This piece holds two AA cells side by side on top of a small toy car and must let a child change them by hand. The cells are 13.7 to 14.5 mm thick and at most 50.5 mm long, with 23 g each. From the middle of the underside, the contacts lie 7.75 mm to either side and 8.35 mm up, at both ends. Three are held by rivets with a 3 mm shank, which grip 2 mm in all, including contact parts 0.3 to 0.8 mm thick. At one end a 0.5 mm wire crosses from one cell to the other; at the other end two 1.4 mm leads come out. Springs push each cell with up to 3.5 N. There is room for 38 by 68 mm, 20 mm high, and 50,000 are needed a year. Moulds may have two side slides.

Thin springy clips and many openings at this volume call for moulded ABS. The tray is 32.6 by 58 by 16 mm, with a 1.1 mm floor and 1.9 mm end walls that take the springs' push. It is 54.2 mm long inside, which leaves 3.7 mm in all for the contacts at the two ends of the longest cell.

Four curved clips, about 1 mm thick, close the bays to 13.1 mm. They catch the thinnest cell by 0.6 mm and the thickest by 1.4 mm. Lower down, the thickest cell sets the tray's width. In a tray 32 mm wide, a 14.5 mm cell that lies on the floor and against the divider would run 0.07 mm into the side wall and 0.17 mm into the clips, which would pinch it against its spring's push. At 32.6 mm, with the clips' tips no further apart, the cell lies clear by 0.1 mm. Windows in the floor below the clips let the tool form their undersides, so the two slides are free for the holes in the end walls. Recesses outside those walls bring wall and contacts together to the rivets' 2 mm grip.

The divider stops 1 mm short of one end wall, so the crossing wire drops in from above. In the middle it dips to 5 mm.

The model, in CadQuery:

```python
"""Cell holder."""

from math import atan2, cos, hypot, radians, sin, tan
import cadquery as cq

DRAFT = 0.6
SLOPE = tan(radians(DRAFT))
LEFT, RIGHT = 1, -1
SIDES = (LEFT, RIGHT)
HOLDER_W, HOLDER_L, HOLDER_H, HOLDER_R = 32.6, 58, 16, 4  # the width clears a 14.5 cell against the divider by 0.1 at the clips
HOLDER_FLOOR, HOLDER_SIDE, HOLDER_END, SIDE_H = 1.1, 1.1, 1.9, 7.6
CELL_X, CELL_Z = 7.75, 8.35
CLIP_FROM, CLIP_TO, CLIP_T = 8, 24, 1.05
CLIP_ROOT, CLIP_TIP = (HOLDER_W / 2 - HOLDER_SIDE + (SIDE_H - HOLDER_FLOOR) * SLOPE, SIDE_H), (13.6, 13.6)  # catches a cell of 13.7 to 14.5 by 0.6 to 1.4, which wall and divider share
CLIP_WINDOW_X = 12.5
DIVIDER_T, DIVIDER_H, DIVIDER_DIP_H = 1.3, 14, 5
DIVIDER_DIP = (20, 9)  # half its length, at the top and at the bottom
DIVIDER_POST = (2, 4.4)
BRIDGE_GAP = 1  # between the divider and the right wall; it is open at the top, so that the bridge wire drops in
FLOOR_SLIT, FLOOR_HOLE_D = (8, 1), 2.6
BRIDGE_SLOT, BRIDGE_SLOT_Z = (1.8, 7.5), 6.5
LEAD_EXIT_D, LEAD_EXIT_AT = 2, (2.75, 4.85)
RECESS_D, RECESS_PIP = {LEFT: 6.2, RIGHT: 8}, (5, 2, 0.3)  # the blind recess has a low cone in its middle
EYELET_HOLE_D = 3.1
EYELET_GRIP = 2
TAG_T = 0.3
SPRING_WIRE = 0.5
END_FACE = HOLDER_L / 2 - HOLDER_END + (CELL_Z - HOLDER_FLOOR) * SLOPE  # inside of an end wall, at the contacts


def clip_arc_middle(root, tip):
    """The middle of the arc from root to tip that leaves the root along (-2 * SLOPE, 1)."""
    dx, dz = tip[0] - root[0], tip[1] - root[1]
    start, chord = atan2(1, -2 * SLOPE), atan2(dz, dx)
    reach = hypot(dx, dz) / 2 / cos((chord - start) / 2)
    angle = (start + chord) / 2
    return root[0] + reach * cos(angle), root[1] + reach * sin(angle)


def drafted_block(width, height, length, base=0):
    """A block along y, centred, whose long sides lean inward by the draft."""
    top = width / 2 - height * SLOPE
    return (
        cq.Workplane("XZ")
        .polyline([(-width / 2, base), (width / 2, base), (top, base + height), (-top, base + height)])
        .close()
        .extrude(length / 2, both=True)
    )


def clip_window():
    """The room under a clip, down through the floor, by which its underside is moulded."""
    return (
        cq.Workplane("XZ", origin=(0, CLIP_FROM, 0))
        .moveTo(*CLIP_ROOT)
        .threePointArc(clip_arc_middle(CLIP_ROOT, CLIP_TIP), CLIP_TIP)
        .lineTo(CLIP_WINDOW_X, 0)
        .lineTo(CLIP_ROOT[0] + SIDE_H * SLOPE, 0)
        .close()
        .extrude(-(CLIP_TO - CLIP_FROM))
        .mirror("XZ", union=True)
        .mirror("YZ", union=True)
    )


def holder_clips():
    outer_root, outer_tip = (HOLDER_W / 2 - SIDE_H * SLOPE, SIDE_H), (CLIP_TIP[0] + CLIP_T, CLIP_TIP[1] + CLIP_T / 4)
    side_view = (
        cq.Workplane("YZ")
        .polyline([(CLIP_FROM, SIDE_H), (CLIP_TO, SIDE_H), (CLIP_TO - 0.5, outer_tip[1] + 0.1), (CLIP_FROM + 2, outer_tip[1] + 0.1)])
        .close()
        .extrude(HOLDER_W)
        .edges("|X and >Z")
        .fillet(1.5)
    )
    return (
        cq.Workplane("XZ")
        .moveTo(*CLIP_ROOT)
        .threePointArc(clip_arc_middle(CLIP_ROOT, CLIP_TIP), CLIP_TIP)
        .lineTo(*outer_tip)
        .threePointArc(clip_arc_middle(outer_root, outer_tip), outer_root)
        .close()
        .extrude(-HOLDER_L / 2)
        .intersect(side_view)
        .mirror("XZ", union=True)
        .mirror("YZ", union=True)
    )


def end_wall(side):
    """The outside of an end wall, z outward; x runs along the tray's +x on the right wall (at -y) and along its -x on the left."""
    return cq.Plane(origin=(0, side * HOLDER_L / 2, 0), xDir=(-side, 0, 0), normal=(0, side, 0))


def end_wall_cuts(side):
    """Eyelet holes and their recesses, the leads' way out (left) and the slot at the bridge wire (right)."""
    plane = end_wall(side)
    wall = HOLDER_L / 2 - END_FACE
    # x on the wall, what the eyelet clamps beside the wall, and whether there is an eyelet
    contacts = {LEFT: ((CELL_X, TAG_T + SPRING_WIRE, True), (-CELL_X, TAG_T, True)), RIGHT: ((-CELL_X, SPRING_WIRE, True), (CELL_X, SPRING_WIRE, False))}
    if side == LEFT:
        cuts = (
            cq.Workplane(plane)
            .pushPoints([(s * LEAD_EXIT_AT[0], LEAD_EXIT_AT[1]) for s in SIDES])
            .circle(LEAD_EXIT_D / 2)
            .extrude(-(HOLDER_END + 0.1))
        )
    else:
        cuts = cq.Workplane(plane).center(0, BRIDGE_SLOT_Z).rect(*BRIDGE_SLOT).extrude(-(HOLDER_END + 0.1))
    for x, clamped, eyelet in contacts[side]:
        depth = wall + clamped - EYELET_GRIP
        recess = cq.Workplane(plane).center(x, CELL_Z).circle(RECESS_D[side] / 2).extrude(-depth)
        if eyelet:
            hole = cq.Workplane(plane).center(x, CELL_Z).circle(EYELET_HOLE_D / 2).extrude(-(HOLDER_END + 0.1))
            recess = recess.union(hole)
        else:
            pip = cq.Solid.makeCone(
                RECESS_PIP[0] / 2, RECESS_PIP[1] / 2, RECESS_PIP[2],
                pnt=plane.toWorldCoords((x, CELL_Z, -depth)), dir=plane.zDir,
            )
            recess = recess.cut(cq.Workplane(obj=pip))
        cuts = cuts.union(recess)
    return cuts


half_w, inner_l = HOLDER_W / 2, HOLDER_L / 2 - HOLDER_END


def end_at(z):
    return inner_l + (z - HOLDER_FLOOR) * SLOPE


free_end, (dip_top, dip_bottom) = BRIDGE_GAP - inner_l, DIVIDER_DIP
divider = (
    cq.Workplane("YZ")
    .polyline([
        (free_end, HOLDER_FLOOR), (inner_l + 0.5, HOLDER_FLOOR), (inner_l + 0.5, DIVIDER_H), (dip_top, DIVIDER_H), (dip_bottom, DIVIDER_DIP_H),
        (-dip_bottom, DIVIDER_DIP_H), (-dip_top, DIVIDER_H), (free_end + DIVIDER_H * SLOPE, DIVIDER_H),
    ])
    .close()
    .extrude(DIVIDER_T, both=True)
    .intersect(drafted_block(DIVIDER_T, HOLDER_H, 2 * HOLDER_L, base=HOLDER_FLOOR))
)

on_floor = cq.Workplane("XY", origin=(0, 0, HOLDER_FLOOR))
inside = on_floor.rect(HOLDER_W - 2 * HOLDER_SIDE, 2 * inner_l).extrude(HOLDER_H, taper=-DRAFT)
above_sides = (
    cq.Workplane("YZ")
    .polyline([(-end_at(SIDE_H), SIDE_H), (end_at(SIDE_H), SIDE_H), (end_at(HOLDER_H), HOLDER_H), (-end_at(HOLDER_H), HOLDER_H)])
    .close()
    .extrude(half_w, both=True)
)
post = (
    cq.Workplane("XY", origin=(0, 0, HOLDER_FLOOR))
    .circle(DIVIDER_POST[0] / 2)
    .extrude(DIVIDER_POST[1], taper=DRAFT)
)

holder = (
    drafted_block(HOLDER_W, HOLDER_H, HOLDER_L)
    .edges("|Y and >Z")
    .fillet(HOLDER_R)
    .cut(inside)
    .cut(above_sides)
    .cut(clip_window())  # windows in the floor
    .union(holder_clips())
    .union(divider)
    .union(post)
)
for side in SIDES:
    holder = holder.cut(end_wall_cuts(side))
holder = (
    holder.copyWorkplane(cq.Workplane("XY", origin=(0, 0, HOLDER_FLOOR)))
    .pushPoints([(CELL_X, 0), (-CELL_X, 0)])
    .cskHole(FLOOR_HOLE_D, FLOOR_HOLE_D + 0.8, 90, depth=HOLDER_FLOOR)
)
floor_slits = (
    cq.Workplane("XY")
    .pushPoints([(CELL_X, inner_l - FLOOR_SLIT[1] / 2), (-CELL_X, inner_l - FLOOR_SLIT[1] / 2)])
    .rect(*FLOOR_SLIT)
    .extrude(HOLDER_FLOOR)
)

result = holder.cut(floor_slits)
```
